- Backbone of a toy robot's drive: motors, gears, cell and boards mount on it.
- Datum: middle of the axle; x back, y up, z sideways, mm.
- Two motors, 20.1 x 15.1 x 25, at x 11, y ±8.4, facing opposite ways; front faces at z ±7.3.
- Gears turn on 2 x 16 knurled steel pins at (1.3, 11.4), (-8.7, 10), (-10.1, 0) and (0, 0); the other side has y reversed. The largest wheel is 15.9 across.
- Gear covers lie at z ±21.8.
- Roller: 10 across, 9.4 wide, at (28, -22.5), on one more such pin. Its dirt must not reach the cell.
- Cell: 25 high, 37 wide, 6 thick, underside at y -14.9, on 1 mm foam at x 22.9.
- Main board: underside at y 23.5, holes at x 10.3, z ±18.
- Floor plate's bosses: tops at (-24, -16), z ±10.
- Floor plate: top at y -22, raised to -20.15 behind x 31.2, where it closes the roller's well; a slot at x 28, 16.4 wide and 6.7 long, lets the well's cheeks through.
- Port board: front edge at x 23.3, y 13.5 to 14.7; a plug pushes it forward.
- Chest board: back at x -24.8; poked with 40 N at y 13.2.
- 110 N on the toy puts 55 N on each wheel.
- 100,000 a year; two slides at most.

So many shafts need their distances held by one piece, and moulding in ABS does that for the price of a shot. A web 1.6 mm thick in the middle divides the case into two gear rooms, one the other turned over. Each motor slides into a pocket from the far side, so the two cans side by side take 35 mm of width, where end to end they would take 50.

The pins press into seats of 1.98 mm that grip the knurl over 2.5 mm. Above that the holes have draft.

The roller runs in a well, about 0.7 mm clear of it in front, behind and above, and closed but for its bottom. Its roof runs on as the floor under the cell, so hair and grit stay out. By itself the well would hang on the case's rounded corner by a neck 1.3 mm thick in the middle and 0.3 mm at its ends, with a section modulus of about 3.5 mm³. In ABS of 40 MPa that breaks at 3.5 x 40 / 6.7 = 21 N on the roller; 110 N pressed 6 mm behind the axle puts 110 x 6 / 28 = 24 N there, and the broken edge would come up under the cell. So the notch between the well's front wall and the case is filled from x 16.4 to 20.9, down to y -19.6, over the well's 16 mm of width. The joint is 4.2 mm deep where it is weakest, at the well's front wall, with a section modulus of 16 x 4.2² / 6 = 47 mm³, and even 110 N on the roller bends it to only 110 x 6.7 / 47 = 16 MPa. The fill makes a spot about 5 mm thick, like the one between the two cans; it may sink a little, out of sight.

A lug in front is screwed to the floor plate, and a rib above it backs the chest board right behind the poke. The case draws sideways. One slide forms the main board's bosses from above, the other the well from below.

The model, in CadQuery:

```python
"""Gear frame."""

import math
import cadquery as cq

WALL = 2.2
FINE = 0.7  # draft of bosses, ribs and bores
LEAD_IN = 0.3
BOARD_T = 1.2
PILOT_D = 1.85
CLEAR_D = 2.5
BOSS_D = 5
AXLE_Z = 27.5
BUTTON_Z = 40.7
CHEST_BOARD_Y = -26
PORT_Z = 41
PORT_Y = (23.3, 31.8)
BASE_Z = 3.3
BASE_RIM_Z = 5.85
BASE_RIM_H = 1.5
BAY_PLAY = 0.8
FOLLOWER_Y = 28
FOLLOWER_D = 10
WELL_X, WELL_GAP, WELL_WALL, CHEEK_W, CHEEK_Z = (5, 8), 0.7, 1.4, 6.4, 2.7  # the closed well that it runs in
MODULE = 0.5
STAGES = 4
PINION_TEETH, WHEEL_TEETH = 10, 30
PINION_SHIFT = 0.3
WHEEL_SHIFT = -0.1
CENTRES = MODULE * ((PINION_TEETH + WHEEL_TEETH) / 2 + PINION_SHIFT + WHEEL_SHIFT)  # contact ratio 1.4, and 1.2 with the play of both bores
END_PLAY = 0.15
PINION_Z = 10.3
GEAR_STEP = 2.5
FIRST_Z, SECOND_Z, THIRD_Z, OUTPUT_Z = (PINION_Z + 0.5 + k * GEAR_STEP for k in range(STAGES))  # the flat face of each gear
PIN_D = 2
PIN_SEAT = 1.98
PIN_BOSS = 3.8
PIN_FOOT = 8.9
PIN_GRIP = 3
MOTOR_AT, MOTOR_Z, FIRST_ANGLE = (11, 8.4), 7.3, 163
CASE_EDGE = [(-20.3, 21.3), (6.5, 21.3), (10.5, 17.8), (22.9, 17.8)]
CASE_CORNERS = (3, 4, 4, 6)
CASE_Z = 21.8
CASE_WALL = 1.6
CASE_SCREWS = [(-17.4, 18.4), (-17.4, -18.4), (20.2, 0)]
FOOT_Y, FOOT_X, FOOT_Z, FOOT_T = -24, 10, 11.5, 2  # the lug that is screwed to the floor plate; here x is sideways, y back and z up from the ground
MAIN_BOARD_Z, MAIN_SCREWS = 51, [(-18, 10.3), (18, 10.3)]
PAD_T = 1
MOTOR_D = 20.1
MOTOR_FLATS = 15.1
MOTOR_L = 25
MOTOR_BOSS = 6.1
CELL_T = 6
CELL_L = 37
UP = (0, 0, 1)


def tan(degrees):
    return math.tan(math.radians(degrees))


def rod(start, end, d, taper=0.0):
    """A round bar, d across at its start, that widens toward its end by the taper."""
    start = cq.Vector(start)
    way = cq.Vector(end) - start
    if not taper:
        return cq.Solid.makeCylinder(d / 2, way.Length, start, way)
    return cq.Solid.makeCone(d / 2, d / 2 + way.Length * tan(taper), way.Length, start, way)


def pilot(start, end, d=PILOT_D):
    """The cored hole of a thread-forming screw."""
    return rod(start, end, d, -FINE)


def mouth(at, way, d):
    """The lead-in of a bore that opens there, that way."""
    return rod(cq.Vector(at) - cq.Vector(way) * (LEAD_IN + 0.1), at, d - 0.2, 45)


def drafted(outline, height, taper):
    """A prism up or down from a level outline, that narrows by the taper and keeps its corners sharp."""
    end = outline.offset2D(-abs(height) * tan(taper), "intersection")[0]
    return cq.Workplane(obj=cq.Solid.makeLoft([outline, end.moved(cq.Location((0, 0, height)))]))


def gear_centres():
    """Motor, first, second, third and output shaft: each lies one centre distance from the last."""
    motor, third, output = cq.Vector(*MOTOR_AT), cq.Vector(-CENTRES, 0), cq.Vector(0, 0)
    angle = math.radians(FIRST_ANGLE)
    first = motor + cq.Vector(CENTRES * math.cos(angle), CENTRES * math.sin(angle))
    half = (third - first) * 0.5
    second = first + half + half.normalized().cross(cq.Vector(UP)) * math.sqrt(CENTRES**2 - half.Length**2)
    return [motor, first, second, third, output]


def case_outline(inset):
    points = [(x, -y) for x, y in CASE_EDGE] + CASE_EDGE[::-1]
    face = cq.Face.makeFromWires(cq.Wire.makePolygon([cq.Vector(*p) for p in points], close=True))
    for (x, y), radius in zip(CASE_EDGE, CASE_CORNERS):
        face = face.fillet2D(radius, [v for v in face.Vertices() if abs(v.X - x) < 0.01 and abs(abs(v.Y) - y) < 0.01])
    outline = face.outerWire()
    return outline.offset2D(-inset)[0] if inset else outline


def motor_prism(at, grow, z0, z1, taper):
    """The can's outline, grown all round, from z0 to z1."""
    flats = cq.Workplane(origin=(*at, z0)).rect(MOTOR_D + 10, MOTOR_FLATS + 2 * grow).val()
    return drafted(flats, z1 - z0, taper).intersect(
        cq.Workplane(obj=rod((*at, z0), (*at, z1), MOTOR_D + 2 * grow, -taper))
    )


def gear_pins():
    """For each steel pin: its place, the flat face of its gear, and its foot. The first stands at the motor's edge."""
    return list(zip(gear_centres()[1:], (FIRST_Z, SECOND_Z, THIRD_Z, OUTPUT_Z), (MOTOR_Z, PIN_FOOT, PIN_FOOT, PIN_FOOT)))


def case_room():
    """What is hollow in the frame, seen from one side: the room of that side's gears, and the pocket of the other side's motor."""
    web, (x, y), back = CASE_WALL / 2, MOTOR_AT, MOTOR_L - MOTOR_Z
    room = drafted(case_outline(CASE_WALL + 0.25).moved(cq.Location((0, 0, web))), CASE_Z, -FINE)
    for side, top in ((1, MOTOR_Z + CASE_WALL), (-1, back)):  # the two motors' tubes
        room = room.cut(motor_prism((x, side * y), CASE_WALL, 0, top, FINE))
        # fills the corners between tube and wall
        corners = [(x, -side * 0.7), (30, -side * 0.7), (30, side * 25), (x - 3, side * 25)][::side]
        room = room.cut(cq.Workplane().polyline(corners).close().extrude(top, taper=FINE))
    for at, top, _ in gear_pins():
        room = room.cut(cq.Workplane(obj=rod((at.x, at.y, top - END_PLAY), (at.x, at.y, 0), PIN_BOSS, FINE)))
    # ties the output shaft's boss to the tube beside it
    room = room.cut(
        cq.Workplane(cq.Plane((0, 0, 0), (x, -y, 0), UP))
        .center(3, 0)
        .rect(6, PIN_BOSS + 0.2)
        .extrude(back, taper=FINE)
    )
    for at in CASE_SCREWS:
        room = room.cut(cq.Workplane(obj=rod((*at, CASE_Z + 1), (*at, 0), BOSS_D, FINE)))
    room = room.union(motor_prism((x, -y), 0.05, -MOTOR_Z, CASE_Z + 1, -FINE))
    room = room.union(cq.Workplane(obj=rod((x, -y, -MOTOR_Z), (x, -y, -MOTOR_Z - CASE_WALL - 0.5), MOTOR_BOSS + 0.2)))
    for at, top, foot in gear_pins():  # each seat grips at its foot, and has draft above that
        for bore in (
            rod((at.x, at.y, foot + PIN_GRIP), (at.x, at.y, foot), PIN_SEAT),
            rod((at.x, at.y, foot + PIN_GRIP), (at.x, at.y, top), PIN_D + 0.02, FINE),
            mouth((at.x, at.y, top - END_PLAY), UP, PIN_SEAT),
        ):
            room = room.union(cq.Workplane(obj=bore))
    for at in CASE_SCREWS:
        room = room.union(cq.Workplane(obj=pilot((*at, CASE_Z), (*at, 2))))
    return room


def well_room():
    """The inside of the follower's well, from its roof down through the floor."""
    length, width, depth = FOLLOWER_D + 2 * (WELL_GAP - 0.1), 2 * (WELL_X[0] - 0.05), FOLLOWER_D + 10
    widening = 2 * depth * tan(FINE)
    return (
        cq.Workplane("XZ", origin=(FOLLOWER_Y, FOLLOWER_D + WELL_GAP - AXLE_Z, 0))
        .rect(length, width)
        .workplane(offset=depth)
        .rect(length + widening, width + widening)
        .loft()
    )


def follower_well():
    """Closed but for its bottom, with two cheeks that reach through the floor plate; its roof runs on as the floor of the cell's bay."""
    front, rear = spread(2, FOLLOWER_D + 2 * (WELL_GAP + WELL_WALL), FOLLOWER_Y)
    near, far = spread(2, CHEEK_W, FOLLOWER_Y)
    floor, rim, roof = BASE_Z + WALL + 0.05, BASE_RIM_Z + BASE_RIM_H + 0.05, FOLLOWER_D + WELL_GAP + WELL_WALL + 0.1
    root, under = front - 4.5, roof - 4.3  # fills the notch between front wall and case, so that a push on the roller can't break the well off
    points = [(front, floor), (near, floor), (near, CHEEK_Z + 0.6), (near + 1, CHEEK_Z), (far - 1, CHEEK_Z), (far, CHEEK_Z + 0.6), (far, rim), (rear, rim), (rear, roof), (root, roof), (root, under), (front, under)]
    outline = cq.Wire.makePolygon([cq.Vector(x, y - AXLE_Z) for x, y in points], close=True)
    well = cq.Workplane().add(outline).toPending().extrude(WELL_X[1], taper=FINE)
    well = well.union(drafted(outline, -WELL_X[1], FINE))
    bay_floor = (
        cq.Workplane(origin=(0, -AXLE_Z, 0))
        .moveTo(front, roof - WELL_WALL - 0.2)
        .rect(CASE_EDGE[-1][0] + PAD_T + CELL_T + BAY_PLAY - front, WELL_WALL + 0.2, centered=False)
        .extrude(CELL_L / 2, both=True, taper=FINE)
    )
    pin_hole = (
        cq.Workplane(origin=(FOLLOWER_Y, FOLLOWER_D / 2 - AXLE_Z, 0))
        .circle(PIN_SEAT / 2)
        .extrude(CELL_L / 2, both=True)
    )
    return well.union(bay_floor).cut(well_room()).cut(pin_hole)


def make_gear_frame():
    front, low, deck = CASE_EDGE[0][0], CASE_EDGE[-1][1], MAIN_BOARD_Z - AXLE_Z
    frame = cq.Workplane().add(case_outline(0)).toPending().extrude(CASE_Z, both=True, taper=FINE)
    # the foot, the rib under the main board, and the rib that backs the port board against a push
    frame = frame.union(
        cq.Workplane()
        .moveTo(FOOT_Y - 3, FOOT_Z - AXLE_Z - 0.05)
        .rect(front + 1 - FOOT_Y + 3, FOOT_T + 0.1, centered=False)
        .moveTo(front + 3.5, deck - 3 / 2)
        .rect(1.6, 3)
        .moveTo(PORT_Y[0] - 0.15 - 2 / 2, PORT_Z + BOARD_T / 2 - AXLE_Z)
        .rect(2, BOARD_T + 1)
        .extrude(FOOT_X + 3, both=True, taper=FINE)
    )
    # backs the chest board behind its switch, and leaves a driver room over the foot's screws
    frame = frame.union(
        cq.Workplane()
        .moveTo(CHEST_BOARD_Y + BOARD_T + 0.05, BUTTON_Z - AXLE_Z - CASE_WALL / 2)
        .rect(front + 1 - CHEST_BOARD_Y - BOARD_T, CASE_WALL, centered=False)
        .extrude(FOOT_X - 4, both=True, taper=FINE)
    )
    frame = frame.cut(
        cq.Workplane("XZ")
        .pushPoints([(FOOT_Y, x) for x in spread(2, 2 * FOOT_X + 4)])
        .slot2D(4 + CLEAR_D, CLEAR_D, 90)
        .extrude(AXLE_Z)
    )
    for x, y in MAIN_SCREWS:
        frame = frame.union(cq.Workplane(obj=rod((y, deck, x), (y, low - 0.8, x), BOSS_D, FINE)))
        frame = frame.cut(cq.Workplane(obj=pilot((y, deck, x), (y, low, x))))
    frame = frame.union(follower_well())
    room = case_room()
    return frame.cut(room).cut(room.rotate((0, 0, 0), (1, 0, 0), 180))


def spread(count, pitch, middle=0):
    """Evenly spaced places about a middle."""
    return [middle + (k - (count - 1) / 2) * pitch for k in range(count)]


result = make_gear_frame()
```
